- Holds a soft air bellows down on the back of a finger, and moves along with it as it lengthens. The bellows must remain replaceable.
- Datum: x along the bellows from the saddle's middle, z = 0 on the cloth. Millimetres.
- Bellows: axis at z 9.2, crest radius 7.7, root radius 4.6, a fold every 2.7, with a crest at x 0 (under the first saddle of each finger, the neck). The grooves are about 0.8 wide.
- Seat below: two lugs, 15.4 over their outer faces, 5 long and 3.4 high. Each has an outward-facing pocket 3.2 wide and 0.8 deep. Its roof begins at z 1.9 and rises inward at 30 degrees.
- The next saddle stands 13.5 away.
- Lift: 17 N of thrust, turned by 45 degrees at a bent joint, gives 13 N. It can lean 18 degrees sideways.
- 33 in each product: 660,000 a year, pressed on by hand.

At 660,000 a year this piece must come from a simple tool and go on with a press of the thumb. It is an acetal arch that snaps over the seat. The tool opens along the bellows' axis, so band and barbs form without slides.

The band is 0.9 mm thick at the parting line, with an inside radius of 7.8 mm, 0.1 mm clear of the crests. It is 7.5 mm wide at the top, enough for three crests, and narrows to the seat's 5 mm at the foot. Draft thins the two legs to 0.8 mm, so they carry 13 N on at least 2 x 0.8 x 5 = 8 mm², or 1.6 MPa, so strength isn't the problem; slipping off is. The barbs are therefore 0.8 mm deep and raked by 30 degrees to match the pockets. Lift draws the legs inward, also when it leans. Pressed home one after the other, each leg springs out by 0.7 mm.

A rib 0.8 mm thick reaches into the groove at x 1.35 and makes the saddle travel with the bellows. The parting line runs through it.

The model, in FreeCAD:

```python
"""Saddle. A band round three crests, which keeps the bellows from bowing away from the cloth. Its legs spring over the seat's lugs."""

import math
import FreeCAD as App
import Part
from FreeCAD import Vector

PITCH, BAND_W, BAND_R, AXIS_Z = 13.5, 7.5, 8.7, 9.2
FOOT_W, FOOT_RISE, BAND_WALL = 5, 4, 0.9  # a saddle narrows toward the cloth
FOLDS = 5
FOLD = PITCH / FOLDS
KEY_X, KEY_T, KEY_R = FOLD / 2, 0.8, 6.1  # a rib in each saddle lies in one root, so that the saddle rides with the bellows and stops no fold
CATCH_W = 3
CATCH_Z = 2.2
SADDLE_CATCH, CATCH_RAKE = 0.8, 30
CATCH_SLOPE = math.tan(math.radians(CATCH_RAKE))


def outline(points):
    """A flat face through the points."""
    return Part.Face(Part.makePolygon(points + points[:1]))


def arch(x, inset):
    """The band's closed profile at x, with every side moved inward by inset."""
    outer_r, inner_r, foot = BAND_R - inset, inner + inset, -1 + inset
    a, b = Vector(x, -outer_r, foot), Vector(x, -outer_r, AXIS_Z)
    c, d = Vector(x, outer_r, AXIS_Z), Vector(x, outer_r, foot)
    e, f = Vector(x, inner_r, foot), Vector(x, inner_r, AXIS_Z)
    g, h = Vector(x, -inner_r, AXIS_Z), Vector(x, -inner_r, foot)
    return Part.Wire([
        Part.LineSegment(a, b).toShape(),
        Part.Arc(b, Vector(x, 0, AXIS_Z + outer_r), c).toShape(),
        Part.LineSegment(c, d).toShape(),
        Part.LineSegment(d, e).toShape(),
        Part.LineSegment(e, f).toShape(),
        Part.Arc(f, Vector(x, 0, AXIS_Z + inner_r), g).toShape(),
        Part.LineSegment(g, h).toShape(),
        Part.LineSegment(h, a).toShape(),
    ])


def crossing(p, q, radius):
    """Where the line from p through q leaves the circle of this radius round the axis, as (y, z)."""
    dy, dz = q[0] - p[0], q[1] - p[1]
    py, pz = p[0], p[1] - AXIS_Z
    a, b, c = dy**2 + dz**2, py * dy + pz * dz, py**2 + pz**2 - radius**2
    t = (-b + math.sqrt(b**2 - a * c)) / a
    return p[0] + t * dy, p[1] + t * dz


end, inner = BAND_W / 2, BAND_R - BAND_WALL
side_view = [(-FOOT_W / 2, 0), (FOOT_W / 2, 0), (end, FOOT_RISE), (end, 2 * AXIS_Z + 1), (-end, 2 * AXIS_Z + 1), (-end, FOOT_RISE)]
tip, throat = inner - SADDLE_CATCH, CATCH_Z - SADDLE_CATCH * CATCH_SLOPE
barb = [(inner + 0.3, 0), (inner + 0.3, throat), (inner, throat), (tip, CATCH_Z), (tip, CATCH_Z - 0.6), (inner, 0)]

halves = []
for reach in (end - KEY_X, -end - KEY_X):
    inset = abs(reach) * math.tan(math.radians(0.55))
    halves.append(Part.makeLoft([arch(KEY_X, 0), arch(KEY_X + reach, inset)], True, True))
part = halves[0].fuse(halves[1])

side_face = outline([Vector(x, -BAND_R - 1, z) for x, z in side_view])
part = part.common(side_face.extrude(Vector(0, 2 * (BAND_R + 1), 0)))

additions = []
for side in (-1, 1):
    barb_face = outline([Vector(-CATCH_W / 2, side * y, z) for y, z in barb])
    additions.append(barb_face.extrude(Vector(CATCH_W, 0, 0)))

key_r = inner + 0.3
shoulder = (KEY_R, AXIS_Z + 2)
root_y, root_z = crossing((0, AXIS_Z + KEY_R), shoulder, KEY_R)
rim_y, rim_z = crossing(shoulder, (BAND_R, AXIS_Z), key_r)
x = KEY_X - KEY_T / 2
rim_left, rim_right = Vector(x, -rim_y, rim_z), Vector(x, rim_y, rim_z)
shoulder_left, shoulder_right = Vector(x, -shoulder[0], shoulder[1]), Vector(x, shoulder[0], shoulder[1])
root_left, root_right = Vector(x, -root_y, root_z), Vector(x, root_y, root_z)
key = Part.Wire([
    Part.Arc(rim_left, Vector(x, 0, AXIS_Z + key_r), rim_right).toShape(),
    Part.LineSegment(rim_right, shoulder_right).toShape(),
    Part.LineSegment(shoulder_right, root_right).toShape(),
    Part.Arc(root_right, Vector(x, 0, AXIS_Z + KEY_R), root_left).toShape(),
    Part.LineSegment(root_left, shoulder_left).toShape(),
    Part.LineSegment(shoulder_left, rim_left).toShape(),
])
additions.append(Part.Face(key).extrude(Vector(KEY_T, 0, 0)))

result = part.multiFuse(additions).removeSplitter()
Part.show(result)
```
